This part joins the mast of a 37 kg helicopter to the spindle that carries its two blades. Datum: the point where the spindle's axis crosses the mast's.

- Spindle: 12 mm, level. It floats in rubber rings made for a 22 mm bore, two at each end, each 8 mm thick. The outermost faces are 31 mm from the mast's axis.
- Mast: 19.95 mm. Its top is 13 mm below the datum, and an M6 bolt crosses it square to the spindle, 32 mm below the datum.
- Two control arms pivot on M3 screws, 52 mm below the datum, on opposite faces 16 mm from the mast's axis. One is 12.5 mm to one side along the spindle, the other 12.5 mm to the other. Seen from outside its own face, each screw is left of the mast.
- Keep everything above 65 mm below the datum.

It passes 42 N m and lifts 362 N. The blades' pull stays in the spindle. It lives outdoors in spray. Make 200 a year.

Torque comes in at a cross bolt and leaves through rubber, so I want one stiff piece with both bores true to each other. It is milled from 7075 and anodised.

A 32 mm barrel, 62 mm long, lies along the spindle. Each end has a 22 mm seat, 16 mm deep, for two rubber rings. Between the seats a 16 mm bore gives the spindle 2 mm all round to tilt in.

Below it a block of 34 x 32 mm reaches 58 mm down. Its 19.97 mm bore takes the mast for 45 mm, and 4 mm of metal separates it from the spindle's bore. The bore is 46 mm deep, 1 mm more than the mast fills: if it ended exactly where the mast does, a bore cut 0.2 mm short would stop the mast before the bolt holes meet. General tolerances, 0.3 mm on the bore's depth and 0.2 mm on each part's bolt hole, can add up to 0.7 mm. The flat sides seat the bolt's head and nut, and carry the M3 threads.

The bolt bears on 6 mm of wall at each side, 26 mm apart between centres: 42 / 0.026 = 1,615 N on 36 mm², or 45 MPa. 7075 carries that easily.

The model, in OpenSCAD:

```openscad
// Rotor hub.

$fn = 96;

MAST_TOP = 632;
MAST_SLIDE = 19.95;  // the mast's diameter inside the hub
MAST_ROOM = 1;  // above the mast's top, so that the bolt holes always meet
HUB_BOLT_Z = 613;
ROTOR_Z = 645;
HUB_HALF = 31;
HUB_R = 16;
HUB_FOOT = 58;
BLOCK_HALF = 17;
DRIVER_X = 12.5;
DRIVER_DROP = 52;
SIDES = [-1, 1];  // the barrel's two ends, and the block's two faces
M3_PITCH = 0.5;
LEAD_IN = 0.4;  // chamfer at the mouth of each seat
DAMPER_T = 8;
eps = 0.01;

// Each hole starts at the origin and runs along +z.
module through_hole(d, depth) {
    translate([0, 0, -0.5]) cylinder(d = d, h = depth + 1);
}

module seat(d, depth) {
    r = d / 2;
    rotate_extrude()
        polygon([[0, -eps], [r + LEAD_IN + eps, -eps], [r, LEAD_IN], [r, depth], [0, depth]]);
}

// A blind thread is drilled three pitches deeper.
module tapped(d, pitch, depth) {
    r = d / 2;
    core = (d - pitch) / 2;
    deep = depth + 3 * pitch;
    rotate_extrude()
        polygon([[0, -eps], [r, -eps], [r, depth], [core, depth], [core, deep], [0, deep + 0.6 * core]]);
}

module body() {
    rotate([90, 0, 90]) {
        cylinder(r = HUB_R, h = 2 * HUB_HALF, center = true);
        linear_extrude(2 * BLOCK_HALF, center = true)
            translate([-HUB_R, -HUB_FOOT]) square([2 * HUB_R, HUB_FOOT]);
    }
}

difference() {
    body();

    // damper seats and the bore between them
    for (s = SIDES)
        translate([s * HUB_HALF, 0, 0]) rotate([0, -s * 90, 0]) seat(22, 2 * DAMPER_T);
    translate([HUB_HALF, 0, 0]) rotate([0, -90, 0]) through_hole(16, 2 * HUB_HALF);

    // mast and its bolt
    translate([0, 0, -HUB_FOOT])
        seat(MAST_SLIDE + 0.02, MAST_TOP - ROTOR_Z + HUB_FOOT + MAST_ROOM);
    translate([0, HUB_R, HUB_BOLT_Z - ROTOR_Z]) rotate([90, 0, 0]) through_hole(6, 2 * HUB_R);

    // driver screws
    for (s = SIDES)
        translate([s * DRIVER_X, s * HUB_R, -DRIVER_DROP]) rotate([s * 90, 0, 0])
            tapped(3, M3_PITCH, 6);
}
```
